- Ties the two splayed legs at one end of a drone's landing gear, so that they don't spread on landing.
- Datum: the middle between the legs.
- Each end enters a round metal cup, 20.1 mm in bore and 22 mm deep, whose floor lies 183.85 mm from the datum.
- A 4 mm spring pin crosses each cup 171.85 mm from the datum; both pins are parallel.
- The cups are hinged to the legs, so the part carries no bending from them.
- Worst case: a laden landing at 3 g on one skid pulls it with about 1.1 kN.
- Stubble, mud and crop chemicals.
- 800 a year; it should be cheap to replace.

A straight pull between two cups asks for nothing more than a tube. I take 20 × 1.5 mm in 6061-T6, which slips into the 20.1 mm cups, and saw it to 366.7 mm, so that each end stops 0.5 mm short of its cup's floor. The full 367.7 mm between the floors would leave no play: a tube sawn slightly long would meet a floor before its pin holes line up with the cup's. The holes are 343.7 mm apart, as the cups' are, and so 11.5 mm from the ends.

The pins decide the wall. At 1.1 kN each pin presses on two walls of 1.5 mm: 1,100 / (2 × 4 × 1.5) = 92 MPa, well below the metal's yield of about 275. The tube itself is hardly loaded. Across the pin holes 75 mm² remain, and the stress is 15 MPa. A solid bar would more than triple the weight for no gain, while a thinner wall would dent in stubble and crowd the pins.

Each 4 mm hole goes through both walls, 11.5 mm from the end, which leaves 9.5 mm of metal for the pin to pull against. Both are drilled in one jig, since their distance and direction must suit the two cups. The tube is then anodised.

The part in CadQuery (millimetres):

```python
"""Brace. It runs along z from z = 0.5; the floor of its first cup is at z = 0, and the middle between the legs at z = 183.85."""

import math
import cadquery as cq

ARM_Z = 640
RAIL_W = 35
RAIL_H = 70
RAIL_OUT = 180
RAIL_X = RAIL_OUT - RAIL_W / 2
FRAME_BOTTOM = ARM_Z - RAIL_H / 2
LEG_SPLAY = 15.5
BRACE_D = 20
BRACE_WALL = 1.5
COLLAR_Z = 380
COLLAR_PIVOT = 28
END_SEAT = 14
END_PIN = 26
END_PLAY = 0.5  # between each end of the tube and its cup's floor
SPLAY = math.tan(math.radians(LEG_SPLAY))
X = cq.Vector(1, 0, 0)


def brace_end_x():
    up = cq.Vector(-SPLAY, -SPLAY, 1).normalized()
    inward = (up * up.x - X).normalized()
    leg_x = RAIL_X + (FRAME_BOTTOM - COLLAR_Z) * SPLAY
    return leg_x + COLLAR_PIVOT * inward.x


BRACE_L = round(2 * (brace_end_x() - END_SEAT - END_PLAY), 1)
BRACE_HOLES = [(0, z) for z in (END_PIN - END_SEAT, BRACE_L + 2 * END_PLAY - END_PIN + END_SEAT)]

tube = (
    cq.Workplane("XY", origin=(0, 0, END_PLAY))
    .circle(BRACE_D / 2)
    .circle(BRACE_D / 2 - BRACE_WALL)
    .extrude(BRACE_L)
)
pins = cq.Workplane("YZ").pushPoints(BRACE_HOLES).circle(4 / 2).extrude(BRACE_D, both=True)

result = tube.cut(pins)
```
